- Spaces 13 tapered rollers evenly in a wheel-hub bearing, and holds them on the inner ring while the outer ring is off. It carries no bearing load.
- All positions from the inner ring's back face, z = 0.
- Rollers: 12.6 mm long, 10 mm across the large end, 9.1 mm across the small. Axes tilt 9.31° and meet the bearing axis at z = 144.85; large ends 143 mm from there.
- Inner ring: 41.5 mm rib up to z = 3.4; 35 mm rib from z = 16 to 17, standing 0.83 mm above the rollers' inner corners. It is pushed in from the back after the rollers.
- Outer ring: bore is a cone of 11.31° half-angle about the same point, from z = 3.25 to 18.25.
- Touch neither ring.
- Grease, 120 °C, about 730 r/min round the fixed axle.
- 200,000 yearly, at the lowest cost.

With no bearing load to carry, soft sheet is enough, and the cage has to be bent shut after filling anyway. I use 1.5 mm DC01 strip, drawn to a conical basket, with windows sheared and bar flanks coined.

The basket's outside has a half-angle of 10.5°, between the roller axes and the outer ring. That puts the bars outside the roller centres and about 1.85 mm clear of the outer ring. The inward flange has a 39 mm bore, 2 mm clear of the small rib.

The window sides slope at 20° and close over each roller. With 0.15 mm of play per side, rollers can move out 0.15 / sin 20° = 0.44 mm, less than the 0.83 mm at the rib. A cage hanging to one side can double that, which needs a test. The ends leave 0.2 mm each, which keeps the cage on the rollers. At mid-length the bars are about 3.3 mm wide outside and 1.4 mm inside.

CAD program (CadQuery, mm):

```python
"""Cage."""

from math import atan, cos, degrees, radians, sin, tan
import cadquery as cq

WIDTH = 18.25
CUP_SMALL_D = 50.64
CUP_ANGLE = 11.31
ROLLERS = 13
ROLLER_D = 10
ROLLER_LENGTH = 12.6
REACH = 143  # from the apex to the large ends
ROLLER_END_R = 122  # the large end is a sphere of 0.85 of the reach
RECESS_D = 4.5
SHEET = 1.5
CAGE_ANGLE = 10.5
CAGE_TOP, CAGE_RIM = 18.2, 1.4
CAGE_BORE = 39
CAGE_BEND_R = 2.5
FLANK_ANGLE = 20  # the bars are coined to this slope, close over the rollers and keep them on the cone
SIDE_PLAY, END_PLAY = 0.15, 0.2  # of a roller in its window, each way
APEX = WIDTH + CUP_SMALL_D / 2 / tan(radians(CUP_ANGLE))
ROLLER_TAPER = degrees(atan(ROLLER_D / 2 / REACH))
PITCH_ANGLE = CUP_ANGLE - ROLLER_TAPER
FLANGE = CAGE_TOP - SHEET
SIN_PITCH, COS_PITCH = sin(radians(PITCH_ANGLE)), cos(radians(PITCH_ANGLE))
ROLLER_SEAT = cq.Plane(
    origin=(REACH * SIN_PITCH, 0, APEX - REACH * COS_PITCH),
    xDir=(COS_PITCH, 0, SIN_PITCH),
    normal=(-SIN_PITCH, 0, COS_PITCH),
)
STATIONS = [k * 360 / ROLLERS for k in range(ROLLERS)]


def radius_at(angle, z):
    """Radius, at height z, of the cone with this half-angle about the apex."""
    return (APEX - z) * tan(radians(angle))


def roller_radius(z):
    return (REACH - z) * tan(radians(ROLLER_TAPER))


def dome(r):
    """Height of a roller's large end at radius r."""
    return ROLLER_END_R - (ROLLER_END_R ** 2 - r ** 2) ** 0.5


def window_section(z):
    """Trapezoid from the roller's axis outwards, narrowing by the flank angle."""
    root = 2 * (roller_radius(z) + SIDE_PLAY) / cos(radians(FLANK_ANGLE))
    depth = ROLLER_D / 2
    tip = root - 2 * depth * tan(radians(FLANK_ANGLE))
    return [(0, root / 2), (0, -root / 2), (depth, -tip / 2), (depth, tip / 2)]


WINDOW_ENDS = dome(RECESS_D / 2) - END_PLAY, ROLLER_LENGTH + END_PLAY
RIM_OUTSIDE, BEND_OUTSIDE = ((radius_at(CAGE_ANGLE, z), z) for z in (CAGE_RIM, CAGE_TOP))
RIM_INSIDE, BEND_INSIDE = ((radius_at(CAGE_ANGLE, z) - SHEET / cos(radians(CAGE_ANGLE)), z) for z in (CAGE_RIM, FLANGE))

start, end = WINDOW_ENDS
window = (
    cq.Workplane(ROLLER_SEAT)
    .workplane(offset=start)
    .polyline(window_section(start))
    .close()
    .workplane(offset=end - start)
    .polyline(window_section(end))
    .close()
    .loft(ruled=True, combine=False)
)

cage = (
    cq.Workplane("XZ")
    .polyline([RIM_INSIDE, RIM_OUTSIDE, BEND_OUTSIDE, (CAGE_BORE / 2, CAGE_TOP), (CAGE_BORE / 2, FLANGE), BEND_INSIDE])
    .close()
    .revolve(360, (0, 0, 0), (0, 1, 0))
)
# the inside of the bend is the smallest circle after the bore
cage = cage.edges(cq.selectors.RadiusNthSelector(1)).fillet(CAGE_BEND_R - SHEET)
cage = cage.faces(">Z").edges(cq.selectors.RadiusNthSelector(-1)).fillet(CAGE_BEND_R)
for angle in STATIONS:
    cage = cage.cut(window.rotate((0, 0, 0), (0, 0, 1), angle))

result = cage
```
